- Deck of a small model excavator's chassis; a turntable rests and slews on it by hand. Datum: centre of the top face, z up.
- Turntable: a flat ring, 26 mm outside, bears on the top face. Its 11.8 mm pivot passes through.
- Under the deck, a spring presses up with 8 N on an 18 mm shim. A retaining cup, 23 mm across, turns with the pivot; its rim is 3.2 mm below the datum and must stop the turntable's tilt at about half a degree.
- Four posts carry the deck: M3 screws from above at (±21, ±34.5), pads 7 mm wide in y, and wedges 3.2 × 2 × 0.8 mm pointing up at x = ±14.5.
- Worst load: 100 N down on the turntable. Also 20 N at 45 mm from the axis.
- Indoor use, 25 pieces a year, no print supports.

A 100 N load at the centre has to reach four posts 69 mm apart lengthways. I print the deck in PLA, top face on the bed, which gives the turntable a smooth face and lets the ribs grow upward.

Two bars cross at a 29 mm round seat, inside a 54 × 84 mm frame. The short bar is stiffer, so I allow it four fifths of the load, or 40 N at each side rail: 40 × 69 / 4 = 690 N mm. A plain 8 × 3 mm rail would see 58 MPa. With a 4 × 4 mm rib it sees 18 MPa, against 27 allowed. The side rails' ribs stop just short of the posts.

The 3 mm thickness leaves the cup's rim 0.2 mm of gap, which sets the tilt stop. The ribs under the two crossing bars are cut back to a 24 mm circle so that the cup can turn. The 12.2 mm bore gives the pivot 0.4 mm of play. Four mortises take the posts' wedges.

The model, in CadQuery:

```python
"""Upper frame. Rectangular frame, top face at z = 0, with two ribs that cross at the swivel's seat."""

import cadquery as cq

LAYER = 0.2
EDGE = 0.3  # chamfer on bed edges and hole mouths
CORNER_R = 0.6
M3_HOLE = 3.4  # ISO 273 medium
CROSS_BAR = 7
SCREW_X = 21
SCREW_Y = 34.5
BRACKET_WEB = 3
BRACKET_IN = 8  # from a post's screw to the back of its upright wall, which carries the wedge
KEY_L = 3.2  # wedge on top of each post, its length along y
KEY_W = 2
KEY_H = 0.8
KEY_PLAY = 0.3
DECK_W = 54
DECK_L = 84
DECK_T = 3
DECK_END_BAR = 10.5
DECK_RAIL = 8
DECK_RIB = 5
SEAT_D = 29
DECK_KEEL_W, DECK_KEEL_H = 4, 4  # rib under each side rail
DECK_KEEL_L = 61  # ends short of the posts' pads
DECK_SPINE_W, DECK_SPINE_H = 3.6, 2  # rib under the long middle bar
DECK_CROSS_H = 1.2  # the short middle bar is deeper by this
KEEPER_ROOM_D = 24
SEAT_BORE = 12.2
KEY_X = BRACKET_IN - BRACKET_WEB / 2


def rims(part, radius):
    """The circular edges of that radius."""
    return part.edges("%CIRCLE").filter(lambda e: abs(e.radius() - radius) < 1e-4)


def wedge_key(play=0.0):
    """The wedge on a post, standing on z = 0; with play, its mortise."""
    half = KEY_L / 2 + play
    height = KEY_H + min(play, LAYER)
    return (
        cq.Workplane("YZ")
        .polyline([(-half, 0), (half, 0), (half - height, height), (height - half, height)])
        .close()
        .extrude(KEY_W / 2 + play, both=True)
    )


opening = (DECK_W - 2 * DECK_RAIL, DECK_L - 2 * DECK_END_BAR)
mortise = wedge_key(KEY_PLAY)
deck = (
    cq.Workplane("XY")
    .rect(DECK_W, DECK_L)
    .rect(*opening)
    .extrude(-DECK_T)
    .union(cq.Workplane("XY").rect(DECK_RIB, opening[1]).extrude(-DECK_T))
    .union(cq.Workplane("XY").rect(opening[0], DECK_RIB).extrude(-DECK_T))
    .union(cq.Workplane("XY").circle(SEAT_D / 2).extrude(-DECK_T))
    .edges("|Z")
    .fillet(CORNER_R)
    .faces(">Z")
    .edges()
    .chamfer(EDGE)
)

# Ribs underneath, which carry a hand's 100 N from the seat to the posts
rail_x = (DECK_W - DECK_RAIL) / 2
for x, length, width, height in ((-rail_x, DECK_KEEL_L, DECK_KEEL_W, DECK_KEEL_H), (rail_x, DECK_KEEL_L, DECK_KEEL_W, DECK_KEEL_H),
                                 (0, 2 * SCREW_Y + CROSS_BAR, DECK_SPINE_W, DECK_SPINE_H)):
    rib = (
        cq.Workplane("YZ", origin=(x, 0, -DECK_T))
        .polyline([(-length / 2, 0), (length / 2, 0), (length / 2 - height, -height), (height - length / 2, -height)])
        .close()
        .extrude(width / 2, both=True)
    )
    deck = deck.union(rib)
underside = cq.Workplane("XY", origin=(0, 0, -DECK_T))
deck = deck.union(underside.rect(2 * rail_x, DECK_RIB).extrude(-DECK_CROSS_H))
deck = deck.cut(cq.Workplane("XY", origin=(0, 0, -DECK_T)).circle(KEEPER_ROOM_D / 2).extrude(-DECK_KEEL_H))

deck = deck.faces(">Z").workplane(origin=(0, 0, 0)).hole(SEAT_BORE)
deck = rims(deck, SEAT_BORE / 2).chamfer(EDGE)
deck = deck.faces(">Z").workplane(origin=(0, 0, 0)).rarray(2 * SCREW_X, 2 * SCREW_Y, 2, 2).hole(M3_HOLE)
deck = rims(deck, M3_HOLE / 2).chamfer(EDGE)
deck = deck.cut(
    cq.Workplane("XY", origin=(0, 0, -DECK_T))
    .rarray(2 * (SCREW_X - KEY_X), 2 * SCREW_Y, 2, 2)
    .eachpoint(lambda loc: mortise.val().moved(loc))
)

result = deck
```
